Each landing leg of an 8 kg drone hangs from a pivot and is held at 15° of splay by a stay. This part joins the leg's tube to both. Heights are along the leg, from the pivot.

- Bracket lug: 12 mm thick, bored for a 5 mm shoulder screw. It ends 7 mm below the pivot, and its corners reach 8.8 mm down the tilted leg.
- The bracket leaves 13 mm free above the pivot.
- Leg tube: 25 mm outside, 23 mm inside, thin laminate; its end is 14 mm below the pivot.
- Stay: joins by a 5 mm shoulder screw through the tube, 24 mm below the pivot and parallel to the pivot. It pulls or pushes 15.5 mm beside the leg's centre plane.
- A drifting touchdown puts 3.0 kN on the stay and as much on the pivot.
- Play at either screw shows as a loose leg.
- Forty a year.

Two screws close together carry all of a sideways landing, so both must run in metal, not in the thin tube. I turn the head from 6061-T6, mill its slot and flats, and ream both 5 mm holes in one jig.

The fork's slot is 12.1 mm wide and 10 mm deep below the pivot, which leaves 1.2 mm under the tilted lug. Flats 21 mm apart give the screw's head and nut square seats and leave two cheeks of 4.45 mm. The stay's offset puts up to 1.5 + 3.0 × 15.5 / 16.55 = 4.3 kN on one cheek, or 194 MPa.

Below a shoulder for the tube, a 22.9 mm spigot is bonded in, down to 54 mm. It is solid where the stay's screw passes, so that the screw is held over the full width against its offset pull. Only the last 20 mm is bored out, to 18 mm, to save weight.

The top is domed and ends 9 mm above the pivot, clear of the bracket.

The part in CadQuery (millimetres):

```python
"""Leg head."""

import cadquery as cq

TUBE_D, TUBE_WALL = 25, 1
TUBE_R, TUBE_BORE = TUBE_D / 2, TUBE_D - 2 * TUBE_WALL
BOND = 0.05
LUG_W = 12
HEAD_TOP, HEAD_SHOULDER, HEAD_SLOT, HEAD_SLOT_W, HEAD_FLATS, HEAD_FLATS_END = 9, 14, 10, LUG_W + 0.1, 21, 7
HEAD_END, HEAD_BORE, HEAD_BORE_END = 54, 18, 34
STAY_ON_LEG = 24
FIT_D = 5
ON_FLOOR = (True, True, False)

HEAD_SPIGOT_R, HEAD_DOME = TUBE_BORE / 2 - BOND, (4, 2.5)
HEAD_CHAMFER = 0.8
LEG_HEAD = [(0, HEAD_TOP), (TUBE_R - HEAD_DOME[0], HEAD_TOP), (TUBE_R - 1, HEAD_TOP - HEAD_DOME[1]), (TUBE_R, 2), (TUBE_R, -HEAD_SHOULDER), (HEAD_SPIGOT_R, -HEAD_SHOULDER),
            (HEAD_SPIGOT_R, -HEAD_END + HEAD_CHAMFER), (HEAD_SPIGOT_R - HEAD_CHAMFER, -HEAD_END),
            (HEAD_BORE / 2, -HEAD_END), (HEAD_BORE / 2, -HEAD_BORE_END), (0, -HEAD_BORE_END)]

slot = cq.Workplane("XY", origin=(0, 0, -HEAD_SLOT)).box(2 * TUBE_D, HEAD_SLOT_W, TUBE_D, centered=ON_FLOOR)
flats = (
    cq.Workplane("XY", origin=(0, 0, -HEAD_FLATS_END))
    .pushPoints([(0, s * (HEAD_FLATS + TUBE_D) / 2) for s in (-1, 1)])
    .box(2 * TUBE_D, TUBE_D, TUBE_D, centered=ON_FLOOR)
)
holes = (
    cq.Workplane("XZ")
    .pushPoints([(0, 0), (0, -STAY_ON_LEG)])
    .circle(FIT_D / 2)
    .extrude(TUBE_D, both=True)
)

head = (
    cq.Workplane("XZ")
    .polyline(LEG_HEAD)
    .close()
    .revolve(360, (0, 0, 0), (0, 1, 0))
    .cut(slot)
    .cut(flats)
    .cut(holes)
)

result = head
```
